Two threaded stop sleeves stick out of a block, axes 39 mm apart on one level, and each must be locked on its own by a screw reached from above. Their collars are 35.9 mm in diameter. Next to the block each has a 37 mm rim, 0.8 mm thick, standing 1 mm off the face at mid-setting. The sleeves move 1 mm in or out, and the part must stop the rims there so that nobody can screw a sleeve out under pressure. Covers 38.5 mm across come as close as 7.5 mm to the block. The block offers one M5 thread, midway between the sleeves and 15 mm below their axes. Landing pistons push a sleeve outward with about 630 N, on a thread of 1 mm pitch. The unit works in the wet; 1,200 a year.

The load tries to turn a sleeve with only 630 N x 1 mm / 2π = 0.1 N m, so a light pinch is enough. An M2.5 screw at 0.25 N m pulls with about 500 N. If the jaw passes that on to the 18 mm collar radius at a friction of 0.15, it holds about 1.3 N m; this is to be tested.

The plate is 7.5 mm thick, the most that the covers allow, with two 36 mm bores. A T-shaped slit above the web makes two separate jaws. Its ends turn down into the bores, so each jaw presses on its collar about 7 mm from its screw instead of only bending. Sinking the heads leaves 1.2 mm of jaw under them, so the torque has to be respected.

A 37.2 mm recess, 2.8 mm deep, on the block side gives each rim its 1 mm either way and then catches it. I mill it from 7075 for the small threads and thin jaws, cut the slit last, and anodise it.

CAD program (CadQuery, mm):

```python
"""Clamp shell. Each top screw, tightened to 0.25 N m, draws one jaw down on the collar of a stop sleeve.

The origin is midway between the sleeves' axes, on the outer face; z runs to the block, at z = 7.5.
Y is up: SLIT_Z and SHELL_SCREW_Z are heights, drawn along y."""

import math
import cadquery as cq

BORE_Y = 19.5
LEAD = 0.3
SHELL_R, SHELL_T, SHELL_GAP = 21, 7.5, 1  # each sleeve goes this gap either way
SLIT_Z, SLIT_W, SPLIT_W, PINCH_Y, PINCH_CB, SHELL_SCREW_Z = 15.7, 1.5, 0.5, 3.5, 2.6, -15
SLIT_END, SLIT_TURN, SLIT_LEG = 9, 60, 3  # behind each cover the slit turns down into the bore, so that the jaw bears close to its screw
COLLAR_D = 36
CATCH_D = 37
CATCH_L = 0.8
SIDES = (-1, 1)
COARSE = {2.5: 0.45, 3: 0.5, 4: 0.7, 5: 0.8}
CLEAR = {2.5: 2.9, 3: 3.4, 4: 4.5, 5: 5.5}
COUNTERBORE = {2.5: 4.9, 3: 6, 4: 7.5}
POINT = math.tan(math.radians(20)) / 2  # length of a 140 degree drill point, in diameters

shell = (
    cq.Workplane("XY")
    .slot2D(2 * BORE_Y + 2 * SHELL_R, 2 * SHELL_R)
    .extrude(SHELL_T)
    .cut(cq.Workplane("XY").rarray(2 * BORE_Y, 1, 2, 1).circle(COLLAR_D / 2).extrude(SHELL_T))
)

# slit, split and the slit's two legs
slit_y = SLIT_Z + SLIT_W / 2
shell = shell.cut(
    cq.Workplane("XY", origin=(0, slit_y, 0)).slot2D(2 * SLIT_END + SLIT_W, SLIT_W).extrude(SHELL_T)
).cut(
    cq.Workplane("XY", origin=(0, slit_y + SHELL_R / 2, 0)).rect(SPLIT_W, SHELL_R).extrude(SHELL_T)
)
for s in SIDES:
    leg = (
        cq.Workplane("XY", origin=(s * SLIT_END, slit_y, 0))
        .transformed(rotate=(0, 0, s * (90 - SLIT_TURN)))
        .center(0, -SLIT_LEG / 2)
        .rect(SLIT_W, SLIT_LEG)
        .extrude(SHELL_T)
    )
    shell = shell.cut(leg)

# recesses for the catches, each with a lead
catch_r = (CATCH_D + 0.2) / 2
catch_depth = CATCH_L + 2 * SHELL_GAP
catch = (
    cq.Workplane("XZ", origin=(0, 0, SHELL_T))
    .polyline([(0, 0), (catch_r + LEAD, 0), (catch_r, -LEAD), (catch_r, -catch_depth), (0, -catch_depth)])
    .close()
    .revolve(360, (0, 0, 0), (0, 1, 0))
)
for s in SIDES:
    shell = shell.cut(catch.translate((s * BORE_Y, 0, 0)))

# shell screw, then the clearance holes and counterbores of the pinch screws
shell = (
    shell.copyWorkplane(cq.Workplane("XY", origin=(0, SHELL_SCREW_Z, SHELL_T)))
    .hole(CLEAR[5])
    .copyWorkplane(cq.Workplane("ZX", origin=(0, SHELL_R, SHELL_T / 2)))
    .pushPoints([(0, s * PINCH_Y) for s in SIDES])
    .cboreHole(CLEAR[2.5], COUNTERBORE[2.5], PINCH_CB, SHELL_R - SLIT_Z - SLIT_W + 0.5)
)

# tapped holes of the pinch screws
thread_l, tap_depth = 9.3, 10
tap_d = 2.5 - COARSE[2.5]
tapped = (
    cq.Workplane("XY", origin=(0, SHELL_R, SHELL_T / 2))
    .polyline([
        (0, 0),
        (2.5 / 2, 0),
        (2.5 / 2, -thread_l),
        (tap_d / 2, -thread_l),
        (tap_d / 2, -tap_depth),
        (0, -tap_depth - POINT * tap_d),
    ])
    .close()
    .revolve(360, (0, 0, 0), (0, 1, 0))
)
for s in SIDES:
    shell = shell.cut(tapped.translate((s * PINCH_Y, 0, 0)))

result = shell
```
